Design the small gear between a robot's planetary reducer and its wheel gear; 400 a year.

It meshes at 42 mm centres with a 37-tooth spur gear, module 1.5, 20 degrees, 14 mm wide. From the reducer shaft's shoulder, that gear lies from 0.5 to 14.5 mm. The shaft is 12 mm in diameter, ends 14.5 mm from the shoulder and has a 4 x 4 x 12 key. An M5 end screw with a 22 mm washer clamps whatever sits on it.

Torque is 4.6 N m rated and 9.1 N m at peak, in both directions, at 150 rpm. The gears run in grease for life, in a closed case with a 57 mm round pocket here.

Centres of 42 mm and a 37-tooth partner leave 19 teeth, which at 20 degrees is enough to avoid undercut. At peak the teeth carry 9.1 / 0.01425 = 639 N. Over 14 mm of mesh that is 639 / (14 x 1.5 x 0.31), about 100 MPa at the root.

Greased for life and reversing all day, the flanks need hardness more than the roots need strength. So I take 16MnCr5, hobbed, with the keyway broached, then case hardened and ground. Each tooth is 0.08 mm thinner than half the pitch, for backlash.

The width is 15 mm. That covers the partner's whole face, and stands 0.5 mm past the shaft's end so that the washer clamps the gear and not the shaft. About 4.3 mm of metal stays between the keyway's corners and the tooth roots. Small chamfers at both ends of the bore help it onto the shaft.

CAD program (CadQuery, mm):

```python
"""Pinion."""

import math
import cadquery as cq

MODULE = 1.5
PINION_TEETH = 19
PRESSURE_ANGLE = 20
BACKLASH = 0.08
PINION_W = 15
PINION_BORE = 12
KEY_DEPTH = {4: (2.5, 1.8), 5: (3, 2.3)}


def turned(*points):
    """A solid of revolution about z from (diameter, z) points."""
    profile = cq.Workplane("XZ").polyline([(d / 2, z) for d, z in points]).close()
    return profile.revolve(360, (0, 0, 0), (0, 1, 0))


def keyway(bore, w):
    """The DIN 6885 slot of a hub, along x."""
    return cq.Workplane("XY").rect(bore / 2 + KEY_DEPTH[w][1], w, centered=(False, True))


def teeth(count):
    """An involute spur gear's outline, with a tooth on +x."""
    pitch_r = MODULE * count / 2
    base_r, tip_r, root_r = pitch_r * math.cos(math.radians(PRESSURE_ANGLE)), pitch_r + MODULE, pitch_r - 1.25 * MODULE

    def involute(r):
        a = math.acos(min(base_r / r, 1))
        return math.tan(a) - a

    def flank(r):
        return (math.pi * MODULE / 2 - BACKLASH) / (2 * pitch_r) + involute(pitch_r) - involute(r)

    def at(r, a):
        return r * math.cos(a), r * math.sin(a)

    step, foot_r = 2 * math.pi / count, root_r + 0.3 * MODULE
    radii = [foot_r + (tip_r - foot_r) * k / 5 for k in range(6)]
    root_a = flank(foot_r) + 0.25 * MODULE / root_r
    outline = cq.Workplane("XY").moveTo(*at(root_r, -root_a))
    for a in (k * step for k in range(count)):
        rising = [at(r, a - flank(r)) for r in radii]
        falling = [at(r, a + flank(r)) for r in reversed(radii)]
        outline = (
            outline.radiusArc(rising[0], -0.38 * MODULE)
            .spline(rising[1:], includeCurrent=True)
            .threePointArc(at(tip_r, a), falling[0])
            .spline(falling[1:], includeCurrent=True)
            .radiusArc(at(root_r, a + root_a), -0.38 * MODULE)
            .threePointArc(at(root_r, a + step / 2), at(root_r, a + step - root_a))
        )
    return outline.close()


count = PINION_TEETH
width = PINION_W
bore = PINION_BORE
key = 4

result = (
    teeth(count)
    .extrude(width)
    .cut(turned((0, 0), (bore + 1, 0), (bore, 0.5), (bore, width - 0.5), (bore + 1, width), (0, width)))
    .cut(keyway(bore, key).extrude(width))
)
```
